Design the finger that keeps a spindle nut from creeping in an indexing head. It is fixed to the index plate, turns with the nut, and must come off easily when the nut is reset.

Radii are from the spindle axis. The plate has a radial slot, 7.4 mm wide and 4 mm deep, open to the nut's recess at radius 28.5 and to the outside at 35.5. An M3 thread in its floor sits at radius 32; the button-head screw for it is 1.65 mm high and must stay below the slot's top. The nut is 56 mm in diameter, with notches 3 mm wide whose round bottoms reach radius 25. Their floors lie just below the slot's floor.

Allow 3 N·m on the nut. Oily surroundings, 1,500 a year.

This is a flat tab with a tongue, so I laser cut it from 2 mm S235 sheet, then tumble and blacken it. Under the 1.65 mm screw head, 2 mm leaves 0.35 mm to the top of the 4 mm slot.

The tab is 7 mm square. In the 7.4 mm slot the walls stop it from turning about its single screw, so one 3.4 mm hole is enough. The tongue is 2.6 mm wide for the 3 mm notch and ends at radius 25.7, 2.3 mm inside the nut's rim and short of the notch's round bottom.

3 N·m at about 27 mm is 112 N. Acting 1.7 mm from the tongue's root, it bends the 2 × 2.6 mm section to about 85 MPa, well within mild steel.

CAD program (build123d, mm):

```python
"""Lock finger. The origin is on the screw's axis, DETENT_R from the spindle axis, which lies toward -X; the underside is at z = 0."""

from build123d import *

NOTCH_W = 3
NUT_NOTCH_R = 26.5
DETENT_R = 32
FINGER_W = 7
FINGER_T = 2


def nearest(shapes, *points):
    return [min(shapes, key=lambda shape: shape.distance_to(point)) for point in points]


def outline(*corners):
    """A face from its corners (u, v) or (u, v, radius)."""
    with BuildSketch() as sketch:
        with BuildLine():
            Polyline(*[corner[:2] for corner in corners], close=True)
        make_face()
        for u, v, radius in (corner for corner in corners if corner[2:]):
            fillet(nearest(sketch.vertices(), (u, v)), radius)
    return sketch.face()


half, tongue, reach = FINGER_W / 2, NOTCH_W / 2 - 0.2, NUT_NOTCH_R - DETENT_R - 0.8
with BuildPart() as finger:
    extrude(outline((half, -half, 1), (half, half, 1), (-half, half, 1), (-half, tongue, 0.3), (reach, tongue, 1), (reach, -tongue, 1),
                    (-half, -tongue, 0.3), (-half, -half, 1)), FINGER_T)
    Hole(1.7)

result = finger.part
```
